On a router's carriage a coil spring presses the drive pinion toward its rack. The spring's far end needs an abutment with a screw that sets its force.

- Datum: the point where the spring's axis crosses the plane of a steel shelf's back edge. The axis is square to that edge and 5 mm below the shelf's underside.
- The shelf is 15 mm thick. A notch for the spring is cut into its edge, 14 mm to each side of the axis. On the right only 9 mm of shelf is left beyond the notch. On the left the edge runs on.
- On the left, M6 threads 13 mm deep in the shelf's edge lie 22 and 38 mm from the axis, at mid-thickness.
- The spring pushes the abutment away from the shelf with 634 N.
- An M10 screw on the spring's axis sets the force, and a nut locks it.
- 20 a year.

With 9 mm of shelf to the right of the notch, there is no room for a screw there, so the block reaches out from the left. It is S235 flat bar, 38.1 × 19.05 mm, sawn to 58 mm, then drilled and tapped.

The spring pries it off the shelf about its left end, 45 mm from the axis. The screws stand 7 and 23 mm from that end, so the nearer one to the spring carries 634 × 45 × 23 / (7² + 23²) = 1.1 kN. The axis is also 12.5 mm below the screws, and the block tips about the shelf's top edge, 7.5 mm above them. That adds at most 634 × 12.5 / 7.5 = 1.1 kN. M6 bears both easily.

The bar's thickness gives the M10 screw 19 mm of thread, almost two diameters. Its height covers the full edge of the shelf and leaves room below for the M10 nut. To the right of the axis the block ends after 13 mm, enough for the nut.

The part in CadQuery (millimetres):

```python
"""Y spring block. Its origin is on the shelf's underside, 4.95 above the datum; x points right, y into the shelf and z down."""

import cadquery as cq

CLEARANCE = {4: 4.5, 5: 5.5, 6: 6.6, 8: 9, 12: 13.5}
PIVOT_T = 9.9
SPRING_BLOCK_T = 19.05
SPRING_BLOCK_W = 38.1
Y_SPRING_BLOCK_ENDS = (-45, 13)
Y_SPRING_BLOCK_SCREWS = (-38, -22)
SHELF_T = 15

left, right = Y_SPRING_BLOCK_ENDS

result = (
    cq.Workplane("XY", origin=(left, -SPRING_BLOCK_T, 0))
    .box(right - left, SPRING_BLOCK_T, SPRING_BLOCK_W, centered=(False, False, True))
    .copyWorkplane(cq.Workplane("XZ", origin=(0, -SPRING_BLOCK_T, 0)))
    # M6 clearance holes
    .pushPoints([(x, -SHELF_T / 2) for x in Y_SPRING_BLOCK_SCREWS])
    .hole(CLEARANCE[6])
    # M10, tapped right through
    .pushPoints([(0, PIVOT_T / 2)])
    .hole(10)
)
```
